Design the carrier that holds the 3 mm plastic covers along one side of a delivery robot's base, 600 a year. Take the chassis top as height 0 and the robot's centre as x = y = 0: the chassis offers M5 threads at x = 201, y = ±109 and ±131; the covers' inner face lies at x = 217, ends at height 89 and turns the corners at 85 mm radius about x = 132, y = ±180; the side cover's M4 screws come at y = ±165, heights 9 and 79, and the end covers' M4 screws 10 degrees round each corner, heights -5 and 79. A 170 mm wheel reaches out to x = 211, its axle at height -21 and free to rise 12 mm, and bumper brackets fill the 4 mm just inside the covers below height -6 out to y = ±162. Loads are the covers' weight and knocks from shoes.

All eight cover screws lie on one surface: a flat side that runs on into two corners. A single 2 mm steel sheet can follow it, laser-cut, with its ends rolled to the corner radius and two feet bent inwards onto the chassis. Zinc plating protects it from mop water.

- The wings go 17 degrees round each corner, 7 degrees past the end covers' screws.
- An arch 198 mm wide opens the sheet beside the wheel. The 22 mm strip left above it passes 4 mm outside the tyre and ties both halves together.
- The lower edge is cut away over the bumper brackets.
- Each foot takes two M5 screws, 22 mm apart, so it cannot turn.

Two millimetres is too thin for a useful M4 thread, so the eight screw points are 5.4 mm holes for clinch nuts. They are drilled after bending, which keeps their positions true to the feet.

The model, in FreeCAD:

```python
"""Side frame. Here z = 0 is the floor, 106 mm below the chassis top."""

import math
import FreeCAD as App
import Part
from FreeCAD import Vector

CLINCH_HOLE = 5.4
BASE_W = 440
BASE_D = 536
BASE_R = 88
SKIRT_TOP = 195
COVER_T = 3
CORNER_X, CORNER_Y = BASE_W / 2 - BASE_R, BASE_D / 2 - BASE_R
SIDE_SCREW_Y, SIDE_SCREW_ZS, END_SCREW_ANGLE, END_SCREW_ZS = 165, (115, 185), 10, (101, 185)
BEAM_LEGS = (50, 28)
BEAM_SIDE_SCREW = (196, 148)
CHASSIS_Z = 100
CHASSIS_T = 6
CHASSIS_TOP = CHASSIS_Z + CHASSIS_T
SIDE_FRAME_T, SIDE_FOOT_X, SIDE_FOOT_YS = 2, 201, (109, 131)
SIDES = (1, -1)
UP = Vector(0, 0, 1)
RIGHT = Vector(1, 0, 0)


def polar(r, angle, x=0, y=0):
    return x + r * math.cos(math.radians(angle)), y + r * math.sin(math.radians(angle))


def rod(d, length, start, way=UP):
    return Part.makeCylinder(d / 2, length, start, way)


def rounded(w, h, r):
    """A block along x from the middle of the base, w wide and h high, with rounded long edges."""
    block = Part.makeBox(BASE_W, w, h, Vector(0, -w / 2, -h / 2))
    return block.makeFillet(r, [e for e in block.Edges if e.BoundBox.XLength > 1])


def wall(inner, outer, angle, z, height):
    """The side wall, reaching round both corners by angle; inner and outer are its corner radii."""
    def point(r, a, end):
        px, py = polar(r, a, CORNER_X, CORNER_Y)
        return Vector(px, end * py, z)

    def line(a, b):
        return Part.LineSegment(a, b).toShape()

    def arc(r, start, stop, end):
        return Part.Arc(*[point(r, a, end) for a in (start, (start + stop) / 2, stop)]).toShape()

    edges = [
        line(point(outer, 0, -1), point(outer, 0, 1)),
        arc(outer, 0, angle, 1),
        line(point(outer, angle, 1), point(inner, angle, 1)),
        arc(inner, angle, 0, 1),
        line(point(inner, 0, 1), point(inner, 0, -1)),
        arc(inner, 0, angle, -1),
        line(point(inner, angle, -1), point(outer, angle, -1)),
        arc(outer, angle, 0, -1),
    ]
    return Part.Face(Part.Wire(edges)).extrude(Vector(0, 0, height))


def folded(x, z, end_x, end_z, t, y, width):
    """A foot of sheet t thick, bent square with the inside radius t; x and z are its outer faces."""
    cx, cz = x - 2 * t, z + 2 * t

    def line(a, b):
        return Part.LineSegment(Vector(a[0], y, a[1]), Vector(b[0], y, b[1])).toShape()

    def arc(r, start, stop):
        points = [polar(r, a, cx, cz) for a in (start, (start + stop) / 2, stop)]
        return Part.Arc(*[Vector(px, y, pz) for px, pz in points]).toShape()

    edges = [
        line((end_x, z), (cx, z)),
        arc(2 * t, -90, 0),
        line((x, cz), (x, end_z)),
        line((x, end_z), (x - t, end_z)),
        line((x - t, end_z), (x - t, cz)),
        arc(t, 0, -90),
        line((cx, z + t), (end_x, z + t)),
        line((end_x, z + t), (end_x, z)),
    ]
    return Part.Face(Part.Wire(edges)).extrude(Vector(0, width, 0))


def end_screw(side, end, z, r=BASE_R):
    """Place and outward direction of a screw in the rounded corner of the base."""
    x, y = polar(1, END_SCREW_ANGLE)
    return Vector(side * (CORNER_X + r * x), end * (CORNER_Y + r * y), z), Vector(side * x, end * y, 0)


SIDE_FEET = [(SIDE_FOOT_X, s * y) for y in SIDE_FOOT_YS for s in SIDES]

t, low, top = SIDE_FRAME_T, END_SCREW_ZS[0] - 9, SKIRT_TOP - 1
x, foot = BASE_W / 2 - COVER_T, (SIDE_FOOT_YS[0] - 10, SIDE_FOOT_YS[1] + 10)

frame = wall(BASE_R - COVER_T - t, BASE_R - COVER_T, END_SCREW_ANGLE + 7, low, top - low)
frame = frame.cut(rounded(2 * foot[0], 2 * (top - 22), 25))  # wheel arch
frame = frame.cut(rounded(2 * foot[1] + 12, 2 * (CHASSIS_TOP + 8), 2))
frame = frame.cut(rounded(2 * BEAM_SIDE_SCREW[1] + BEAM_LEGS[1] + 6, 2 * (CHASSIS_Z + 3), 2))  # room for the bumper beams

for y in (foot[0], -foot[1]):
    frame = frame.fuse(folded(x, CHASSIS_TOP, SIDE_FOOT_X - 9, CHASSIS_TOP + 10, t, y, foot[1] - foot[0]))
frame = frame.removeSplitter()

holes = [rod(5.5, SKIRT_TOP, Vector(px, py, 0)) for px, py in SIDE_FEET]
holes += [rod(CLINCH_HOLE, BASE_W, Vector(0, s * SIDE_SCREW_Y, z), RIGHT) for s in SIDES for z in SIDE_SCREW_ZS]
for end in SIDES:
    for z in END_SCREW_ZS:
        holes.append(rod(CLINCH_HOLE, 10, *end_screw(1, end, z, BASE_R - 10)))
for hole in holes:
    frame = frame.cut(hole)

result = frame
Part.show(result)
```
